Design the right main leg of a drone that lands vertically at up to 13.2 kg.

- It bolts under a flat pad at height 106 mm, which ends 62 mm right of the centreline. Four M5 threads lie 12 and 50 mm right of the centre, at stations 322 and 342 aft of the nose. A mirrored leg takes the other half of the pad.
- It holds a foot centred 184 mm to the right, at station 287 and height −19.
- Touch-down at 1.2 m/s on both legs: this leg absorbs 4.8 J and keeps its shape.
- The camera ahead of it has little ground clearance, so the foot may rise by 25 mm at most.
- Grass, rain, and exchange in the field with one key.
- 40 a year.

Absorbing 4.8 J within 25 mm calls for a spring, not a strut. A flat strip of 7075-T6 does it in one piece: cut by laser, bent once, drilled and painted.

At 5 mm thick it gives about 24 N/mm, so the foot rises 20 mm under 480 N. The root is 36 mm wide: 480 × 122 / (36 × 5²/6) = 390 MPa, or about 405 through the outer screw holes; the alloy sets near 500. The strip narrows to 24 mm where the lever is down to 75 mm, at 360 MPa, and to 15 mm at the foot.

The bend is 48°, with an inside radius of 25 mm. This temper cracks in tight bends, and even five thicknesses must be proved on the first pieces.

The blank sweeps 45 mm forward to reach the foot, which spares a second bend. The root stops 4 mm short of the centreline, clear of the other leg.

The part in FreeCAD (millimetres):

```python
"""Leg right.

The origin lies on the pad's face at its right-hand edge: 62 right of the centreline, station 332, height 106.
x points to the right, y aft and z down.
"""

import FreeCAD as App
import Part
from FreeCAD import Vector

CLEAR = {2: 2.4, 2.2: 2.6, 2.9: 3.3, 3: 3.4, 4: 4.5, 5: 5.5}
LEG_X = 62
LEG_SWEEP = 45
LEG_T, LEG_R, LEG_ANGLE, LEG_LENGTH, LEG_WIDTHS = 5, 25, 48, 154, (36, 24, 15)  # widths at the root, 40 beyond the bend, and at the foot
LEG_SCREWS = [(x, y) for x in (-12, -50) for y in (-10, 10)]
Y = Vector(0, 1, 0)


def polygon(points):
    return Part.Face(Part.makePolygon([Vector(*p) for p in points + points[:1]]))


def upright_edges(shape, x0, x1):
    return [e for e in shape.Edges if e.BoundBox.ZLength > 1 and x0 < e.CenterOfMass.x < x1]


def make_bent(base, flap, width, thickness, radius, angle):
    centre = Vector(0, 0, thickness + radius)
    section = polygon([(0, -width / 2, 0), (0, width / 2, 0), (0, width / 2, thickness), (0, -width / 2, thickness)])
    bend = section.revolve(centre, -Y, angle)
    return base.multiFuse([bend, flap.rotated(centre, -Y, angle)]).removeSplitter()


def leg_blank(side):
    way, (root, waist, tip) = 1 if side == "right" else -1, (w / 2 for w in LEG_WIDTHS)

    base = Part.makeBox(LEG_X - 4, 2 * root, LEG_T, Vector(4 - LEG_X, -root, 0))
    base = base.makeFillet(6, upright_edges(base, 3 - LEG_X, 5 - LEG_X))
    for x, y in LEG_SCREWS:
        base = base.cut(Part.makeCylinder(CLEAR[5] / 2, LEG_T + 2, Vector(x, y, -1)))

    rows = ((0, 0, root), (6, 0, root), (40, 10, waist), (LEG_LENGTH - 18, LEG_SWEEP, tip), (LEG_LENGTH, LEG_SWEEP, tip))
    outline = [(u, way * (-lead - half), 0) for u, lead, half in rows] + [(u, way * (half - lead), 0) for u, lead, half in rows[::-1]]
    flap = polygon(outline).extrude(Vector(0, 0, LEG_T))
    flap = flap.makeFillet(15, upright_edges(flap, 1, LEG_LENGTH - 1))
    return base, flap, LEG_WIDTHS[0], LEG_T, LEG_R, LEG_ANGLE


side = "right"

result = make_bent(*leg_blank(side))
Part.show(result)
```
